Please design the runner for a dust drawer at the bottom of a fume cabinet. One runs along each side wall, and the same piece should fit left and right.

The drawer is a steel tray, 300 mm wide and 402 mm long, which is pulled out fully to the front. Its side is 28 mm from the wall's inner face. It should have about 2 mm of play on each side and must not wander further. Taking the drawer's underside as zero, bolt ends rise from below to -10.5 mm, and a dust guide hangs above down to +50 mm. The wall is 2 mm steel, and 391 mm is free between front and rear walls.

Full, the drawer weighs about 5 kg. Assume that all 50 N may rest on one runner, near one end, while it is drawn. Dust will get onto the sliding faces. Yearly need: 1,200.

The runner must both carry the drawer and steer it, 28 mm away from the only wall it can be fixed to. A stepped section does both in one piece.

It is 1.5 mm DC01, laser cut and folded twice. From the wall a shelf runs out at +12 mm, then drops to a ledge at zero. The face of the drop is 26 mm from the wall, which leaves the drawer its 2 mm of play. The ledge ends at 46 mm, so 18 mm of it lies under the drawer. Its underside, at -1.5 mm, is well clear of the bolt ends.

The shelf's edge is stitch welded to the wall, with eight stitches of 30 mm, evenly spaced from end to end and fused through the sheet's full thickness. With 50 N at the ledge's tip, spread over only 100 mm of length, 60 mm of weld carries the load, and the bending stress there is 50 x 46 / (60 x 1.5² / 6) = 102 MPa. This soft steel may yield from 140 MPa.

The length of 384 mm leaves 3.5 mm at each end. The section is symmetrical end to end, so turning it round serves the other wall.

The model, in OpenSCAD:

```openscad
// Drawer runner. Stands out from the wall, y = 0; the drawer slides on z = 0, beside the step.

$fn = 96;

WALL = 2;  // the cabinet's side wall
LIGHT = 1.5;
WIDTH = 360;
SIDE = WIDTH / 2;
INSIDE = SIDE - WALL;
DRAWER_W = 300;
RUNNER_L = 384;
RUNNER_STEP = 12;
RUNNER_LEDGE = 20;
RUNNER_PLAY = 2;

step = INSIDE - DRAWER_W / 2 - RUNNER_PLAY;

function arc(c, r, from, to, n = $fn / 4) =
    [for (i = [0:n]) let (a = from + (to - from) * i / n) c + r * [cos(a), sin(a)]];

// The section of a bent sheet, t thick; the inside radii are t, the outside ones 2 * t.
module folded(t) {
    low = [step + t, t];  // centres of the bends
    high = [step - 2 * t, RUNNER_STEP - 2 * t];
    polygon(concat(
        [[step + RUNNER_LEDGE, 0]],
        arc(low, t, 270, 180),
        arc(high, 2 * t, 0, 90),
        [[0, RUNNER_STEP], [0, RUNNER_STEP - t]],
        arc(high, t, 90, 0),
        arc(low, 2 * t, 180, 270),
        [[step + RUNNER_LEDGE, -t]]
    ));
}

module runner() {
    rotate([90, 0, 90])
        linear_extrude(height = RUNNER_L, center = true)
            folded(LIGHT);
}

runner();
```
